This housing joins one leg of a walking robot to the pelvis bar and holds the servo that turns the leg about a vertical axis. Heights are measured down from the bar's underside, on that axis.

- Bar: underside flat over 26 mm, with a slot 8.2 mm wide along its middle; two M4 screws come down at ±27 mm along it and end 24 mm below the bar.
- Servo: output face at 47 mm, pointing down. The case is 35 mm wide and 38 mm high, and reaches 14 mm behind the axis and 42 mm ahead. Four M2.5 threads lie at ±13 mm, 13 and 28 mm ahead. It must come out forward.
- Turning parts below the servo: its horn, 26 mm across, down to 51 mm; a hub, 31 mm across, from there into the bearing housing; a flange on the leg, 41 mm across, from 70 mm down.
- Cover over the servo's tail: 40 mm wide, from 5 to 53 mm, against a flat 32 mm ahead of the axis. It snaps in with an arm each side, 12 mm wide and centred at 28 mm, whose 0.8 mm barbs catch 28 mm ahead of the axis.
- Bearing housing: 55 mm across, top face at 57 mm, eight M3 screws on a 48 mm circle. It must be free to centre itself on the servo's shaft.
- The leg turns 76 mm below the bar.
- Peak moment from the leg: 26 N m. The servo needs cooling air.
- Four a year.

One piece has to hold a servo bay, a bearing register and the bar joint, and only four a year are needed. I sinter it in PA12, with the register upright so that it comes out round.

The body is a 74 mm cylinder, 74 mm tall, which ends 2 mm above the turning leg. The servo slides in from the front through a flared mouth and is screwed to a 3 mm wall under its face. The wall's opening is 27 mm, which clears the 26 mm horn by 0.5 mm all round; the opening below is 35 mm, which clears the 31 mm hub by 2 mm all round.

The register is 55.6 mm across and 3 mm deep. Its 0.3 mm of play each side lets the bearing housing find the shaft before the screws are tightened into eight brass inserts.

A key enters the bar's slot and stops the shell from turning. Each M4 screw ends in a steel plate 10 mm square and 4 mm thick, tapped M4, under 17 mm of nylon. The worst tilt is across the bar, about the edge of its flat, 13 mm from the screws: 26 / (2 × 0.013) = 1,000 N a screw. A nut's chamfered face would bear on only 5.9 mm round a 4.5 mm hole, or 11.4 mm², so that would be 87 MPa on the nylon, which yields at some 45 MPa. Only a stall loads it so, but a stall would press the nuts into their seats and slacken the joint. On the plate's 84 mm², 1,000 N is 12 MPa. The plate goes in through a window in the shell's side and up into a 10.2 mm square pocket, which keeps it from turning. A screwdriver in the window holds it up until its screw bites, and thread locker secures the screw. Three slots in the back and hollows behind 3 mm walls let air reach the servo.

The part in CadQuery (millimetres):

```python
"""Yaw shell. Origin at the hip's centre, on the yaw axis 158 mm below the bar's underside; z points up, y forward and x along the bar. The servo slides in from the front."""

import math
import cadquery as cq

BAR_Z = 173  # middle of the bar above the hip axes
CLEAR = {2: 2.4, 2.5: 2.9, 3: 3.4, 4: 4.5, 5: 5.5}
KNURL = 1  # a heat-set insert is this much wider than its thread
LEAD_IN = 0.5
SMALL_SERVO = {"width": 35, "nose": 14, "depth": 38}  # yaw axes: those of the DRS-0602
SERVO_CORNER = 6
SERVO_HOLES = [(x, y) for x in (-13, 13) for y in (13, 28)]
HORN_D = 26
HORN_FACE = 3.5
WALL = 3  # under the servo's face
COUNTERSINK_D = 6
SERVO_PLAY, MOUTH_L = 0.25, 1.5  # this bay has no air gap of its own: the hollows let the air in
CHEEK_EDGE = 2
HIP_YOKE_TOP = 82
YAW_B = 8
FLANGE_T = 6
OUTER_SHOULDER = 35
RETAINER_D = 55
RETAINER_T = 2.5
RETAINER_PCD = 48
RETAINER_GAP = 0.5
YAW_RING = HIP_YOKE_TOP + FLANGE_T + RETAINER_GAP + RETAINER_T  # the bearing's underside
HOUSING_H, HOUSING_PLAY, REGISTER_H = 10, 0.6, 3
YAW_HUB_L = 8
YAW_HORN_AT, HORN_FLOAT = YAW_RING + YAW_B + YAW_HUB_L + HORN_FACE, 0.5  # the yaw horn stands off its seat, and has no centre screw
YAW_FACE = YAW_HORN_AT + HORN_FLOAT
YAW_SHELL_D, YAW_SHELL_BOTTOM, YAW_SHELL_EDGE = 74, 84, 5
YAW_FLAT, YAW_SLIT_Z, YAW_SLIT = 32, 103, 2
COVER_W = 40
COVER_PLAY = 0.3
CLIP_Z = 130
CLIP_W = 12
CLIP_BARB = 0.8
CLIP_RAMP = 3
YAW_VENT_L, YAW_VENT_T, YAW_VENT_Z, YAW_VENT_PITCH = 37, 6, 127.5, 16
YAW_HOLLOW, YAW_WALL, YAW_RIB, YAW_VENT_LAND, YAW_LAND = (112, 154), 3, 19, 32, 4
BAR_SCREW_X, NUT_SEAT = 27, 141
NUT_WINDOW_W, NUT_WINDOW_H, NUT_WINDOW_Z, NUT_POCKET = 11, 17, 127.5, 10.2  # the nut is a steel plate 10 x 10 x 4, tapped M4
TONGUE_W, TONGUE_H, TONGUE_L = 7.8, 2, 40
BAR = 30
SIDES = (1, -1)


def slab(xs, ys, zs):
    spans = (xs, ys, zs)
    return cq.Workplane("XY").box(*(b - a for a, b in spans)).translate(tuple(sum(span) / 2 for span in spans))


def both(half):
    return -half, half


def from_below(z):
    """A workplane at a height, seen from underneath, so that holes go up."""
    return cq.Workplane(cq.Plane(origin=(0, 0, z), xDir=(-1, 0, 0), normal=(0, 0, -1)))


def servo_outline(servo, play, tail):
    """A servo's case seen along its output, grown by a play."""
    x, nose = servo["width"] / 2 + play, -servo["nose"] - play
    return [(x, tail), (-x, tail), (-x, nose + SERVO_CORNER), (SERVO_CORNER - x, nose), (x - SERVO_CORNER, nose), (x, nose + SERVO_CORNER)]


def servo_bay(body, servo, depth, mouth):
    """Room for a servo, which slides straight in at a flared mouth; the wall under its face has four countersinks."""
    width, grown = servo["width"] + 2 * SERVO_PLAY, 2 * MOUTH_L * math.tan(math.radians(25))
    case = (
        cq.Workplane("XY", origin=(0, 0, YAW_FACE))
        .polyline(servo_outline(servo, SERVO_PLAY, mouth + SERVO_CORNER))
        .close()
        .extrude(depth)
    )
    flare = (
        cq.Workplane("ZX", origin=(0, mouth - MOUTH_L, YAW_FACE + depth / 2))
        .rect(depth, width)
        .workplane(offset=MOUTH_L)
        .rect(depth + grown, width + grown)
        .loft()
    )
    ways = (
        cq.Workplane("XY", origin=(0, 0, YAW_SHELL_BOTTOM))
        .pushPoints(SERVO_HOLES)
        .circle(COUNTERSINK_D / 2)
        .extrude(YAW_FACE - WALL - YAW_SHELL_BOTTOM)
    )
    return (
        body.cut(case)
        .cut(flare)
        .cut(ways)
        .copyWorkplane(from_below(YAW_FACE - WALL))
        .pushPoints(SERVO_HOLES)
        .cskHole(CLEAR[2.5], COUNTERSINK_D, 90, depth=WALL)
    )


top, r = BAR_Z - BAR / 2, YAW_SHELL_D / 2
inside, skirt, register, seat = r - YAW_WALL, r - YAW_SHELL_EDGE - 1.5, (RETAINER_D + HOUSING_PLAY) / 2, YAW_RING + HOUSING_H
bolts = [(s * BAR_SCREW_X, 0) for s in SIDES]

shell = (
    cq.Workplane(cq.Plane(origin=(0, 0, YAW_SHELL_BOTTOM), xDir=(0, -1, 0), normal=(0, 0, 1)))
    .circle(r)
    .extrude(top - YAW_SHELL_BOTTOM)
    .faces("<Z").edges().fillet(YAW_SHELL_EDGE)
    .faces(">Z").edges().fillet(CHEEK_EDGE)
    .union(slab(both(TONGUE_L / 2), both(TONGUE_W / 2), (top, top + TONGUE_H)))  # keys into the bar's slot
    .faces(">Z").edges().chamfer(LEAD_IN)
    .cut(slab(both(r), (YAW_FLAT, r), (YAW_SLIT_Z, top)))
    .cut(slab(both(SMALL_SERVO["width"] / 2), (YAW_FLAT - YAW_SLIT, r), (YAW_SLIT_Z, YAW_SLIT_Z + YAW_SLIT)))
)
shell = servo_bay(shell, SMALL_SERVO, SMALL_SERVO["depth"] + 2 * SERVO_PLAY, YAW_FLAT)

hollow = (
    cq.Workplane("XY", origin=(0, 0, YAW_HOLLOW[0]))
    .circle(inside)
    .extrude(YAW_HOLLOW[1] - YAW_HOLLOW[0])
    .intersect(slab(both(r), (-YAW_VENT_LAND, YAW_FLAT - YAW_LAND), YAW_HOLLOW))
    .cut(slab(both(r), both(YAW_RIB / 2), YAW_HOLLOW))
)
shell = shell.cut(hollow)

# the skirt, the register, the hub's room and the horn's opening
horn = (HORN_D + 1) / 2
turned = (
    cq.Workplane("XZ")
    .polyline([
        (0, YAW_SHELL_BOTTOM), (skirt, YAW_SHELL_BOTTOM), (inside, YAW_SHELL_BOTTOM + YAW_SHELL_EDGE), (inside, seat - REGISTER_H),
        (register + LEAD_IN, seat - REGISTER_H), (register, seat - REGISTER_H + LEAD_IN), (register, seat),
        (OUTER_SHOULDER / 2, seat), (OUTER_SHOULDER / 2, YAW_FACE - WALL),
        (horn + LEAD_IN, YAW_FACE - WALL), (horn, YAW_FACE - WALL + LEAD_IN), (horn, YAW_FACE), (0, YAW_FACE),
    ])
    .close()
    .revolve(360, (0, 0, 0), (0, 1, 0))
)
shell = shell.cut(turned)

for x, y in SERVO_HOLES:
    if math.hypot(x, y) > register:  # the ways for the two front case screws open into the register
        way = slab((0, math.hypot(x, y)), both(COUNTERSINK_D / 2), (seat - REGISTER_H, seat))
        shell = shell.cut(way.rotate((0, 0, 0), (0, 0, 1), math.degrees(math.atan2(y, x))))

# the seats of the retainer's heat-set inserts, with room beyond them for the screws' tips
shell = (
    shell.copyWorkplane(from_below(seat))
    .polarArray(RETAINER_PCD / 2, 22.5, 360, 8)
    .cboreHole(CLEAR[3] - 0.2, 3 + KNURL, 6, depth=6 + 2.2)
)

# a stack of cooling slots
vents = (
    cq.Workplane("XZ", origin=(0, -OUTER_SHOULDER / 2 - YAW_WALL, YAW_VENT_Z))
    .rarray(1, YAW_VENT_PITCH, 1, 3)
    .slot2D(YAW_VENT_L, YAW_VENT_T)
    .extrude(r)
)
shell = shell.cut(vents)

clip, catch = [CLIP_Z + z for z in both(CLIP_W / 2 + COVER_PLAY)], YAW_FLAT - YAW_LAND
shell = (
    shell.cut(slab(both(COVER_W / 2 + COVER_PLAY), (catch, r), clip))  # the way for the cover's arms, and their catches
    .cut(slab(both(COVER_W / 2 + 2 * CLIP_BARB), (catch - CLIP_RAMP - 1, catch), clip))
)

bolt_holes = cq.Workplane("XY", origin=(0, 0, NUT_SEAT)).pushPoints(bolts).circle(CLEAR[4] / 2).extrude(top - NUT_SEAT)
pockets = (
    cq.Workplane("XY", origin=(0, 0, NUT_WINDOW_Z))
    .pushPoints(bolts)
    .rect(NUT_POCKET, NUT_POCKET)  # keeps the plate from turning, and clears the window's corners under it
    .extrude(NUT_SEAT - NUT_WINDOW_Z)
)
shell = shell.cut(bolt_holes).cut(pockets)
for s in SIDES:
    window = (
        cq.Workplane("YZ", origin=(s * (BAR_SCREW_X - NUT_POCKET / 2), 0, NUT_WINDOW_Z))
        .rect(NUT_WINDOW_W, NUT_WINDOW_H)
        .extrude(s * r)
        .edges("|X")
        .fillet(3)
    )
    shell = shell.cut(window)

result = shell
```
